The front wall of a thin steel drawer takes the hand's pull: 100 N forward, from two plastic runners on the back of the latch. Datum: back of the decorative faceplate, midline, underside of the housing.

- Runners bear on this wall's back between 25.6 and 28 each side of the midline. They sweep from 114 to 164 up.
- A latch body 42.5 wide passes through. The faceplate guides and stops it in a cut-out of 43.1 x 36.2, centred 135.4 up. This wall mustn't touch it.
- M4 studs from the faceplate: ±209 at 58 and 148 up; ±40 at 148 up. They set the faceplate's position.
- The drawer's side flanges, 0.91 steel, run from 201.5 to 214 each side. Its floor's underside is 9 up. Both are spot welded to this wall.
- Fixed housing edges lie 1.5 and 169 up, and the wall passes between them.

We build 4,000 a year, for indoor use.

The pull decides the gauge. Each runner brings 50 N, 181 mm from the welds at the side flange: 9.1 N·m. Over the 120 mm of height that the latch window leaves, 1.9 mm steel sees about 125 MPa, even without help from the faceplate and the floor.

It is laser cut with one bend, spot welded to the drawer and powder coated with it. The sheet is 428 mm wide to cover the side flanges, and reaches 165 mm up, so the runners stay on it at the top of their travel. That leaves 4 mm under the housing's upper edge.

The lower edge folds back 16 mm under the floor as a weld lap, 400 mm wide.

The latch window is 44.6 x 37.7 mm, 0.75 mm larger all round than the faceplate's cut-out, so only the faceplate guides the latch. The runners still bear 3.3 mm outside it. Stud holes are 4.5 mm, which lets the faceplate shift slightly until it sits square.

CAD program (CadQuery, mm):

```python
"""Tray front."""

import cadquery as cq

STOUT, STOUT_R = 1.9, 1.6  # 14 gauge: the tray front, which takes the pull on the latch
STOUT_BEND = STOUT + STOUT_R
TIP_R = 1
SCREW_HOLE = 4.5
TRAY_W = 403
TRAY_BOTTOM = 9
TRAY_TOP = 165
RIM = 12.5
FRONT_W, FRONT_BOTTOM = TRAY_W + 2 * RIM, TRAY_BOTTOM - STOUT
FRONT_LAP_W, FRONT_LAP = 400, 16  # spot-weld lap under the floor
SIDE_STUDS = [(x, z) for x in (-209, 209) for z in (58, 148)]
MIDDLE_STUDS = [(x, 148) for x in (-40, 40)]  # hold together the two plates that the latch runs on: the faceplate and this wall
STUDS = SIDE_STUDS + MIDDLE_STUDS
LATCH_Z, LATCH_TRAVEL, LATCH_PLAY = 141, 6, 0.3
THIN_WALL = 1.5
POCKET_W = 39.5
POCKET_H = 22
BODY_W = POCKET_W + 2 * THIN_WALL
BODY_H = 30.2
BODY_Y = POCKET_H / 2 + THIN_WALL - BODY_H / 2
CUTOUT_W, CUTOUT_H = BODY_W + 2 * LATCH_PLAY, BODY_H + LATCH_TRAVEL  # its ends stop the latch
CUTOUT_Z = LATCH_Z + BODY_Y - LATCH_TRAVEL / 2
FRONT_CUTOUT = (CUTOUT_W + 1.5, CUTOUT_H + 1.5)

BEND_TOP = FRONT_BOTTOM + STOUT_BEND

plate = (
    cq.Workplane("XZ")
    .center(0, (BEND_TOP + TRAY_TOP) / 2)
    .rect(FRONT_W, TRAY_TOP - BEND_TOP)
    .extrude(-STOUT)
    .edges("|Y")
    .fillet(TIP_R)
)
stud_holes = cq.Workplane("XZ").pushPoints(STUDS).circle(SCREW_HOLE / 2).extrude(-STOUT)
cutout = (
    cq.Workplane("XZ")
    .center(0, CUTOUT_Z)
    .rect(*FRONT_CUTOUT)
    .extrude(-STOUT)
    .edges("|Y")
    .fillet(TIP_R)
)

# A square bend with its leg, running 1 mm up into the plate
lap = (
    cq.Workplane("YZ")
    .moveTo(0, BEND_TOP + 1)
    .lineTo(0, BEND_TOP)
    .tangentArcPoint((STOUT_BEND, FRONT_BOTTOM), relative=False)
    .lineTo(FRONT_LAP, FRONT_BOTTOM)
    .lineTo(FRONT_LAP, FRONT_BOTTOM + STOUT)
    .lineTo(STOUT_BEND, FRONT_BOTTOM + STOUT)
    .tangentArcPoint((STOUT, BEND_TOP), relative=False)
    .lineTo(STOUT, BEND_TOP + 1)
    .close()
    .extrude(FRONT_LAP_W / 2, both=True)
    .edges("|Z and >Y")
    .fillet(TIP_R)
)

result = plate.cut(stud_holes).cut(cutout).union(lap)
```
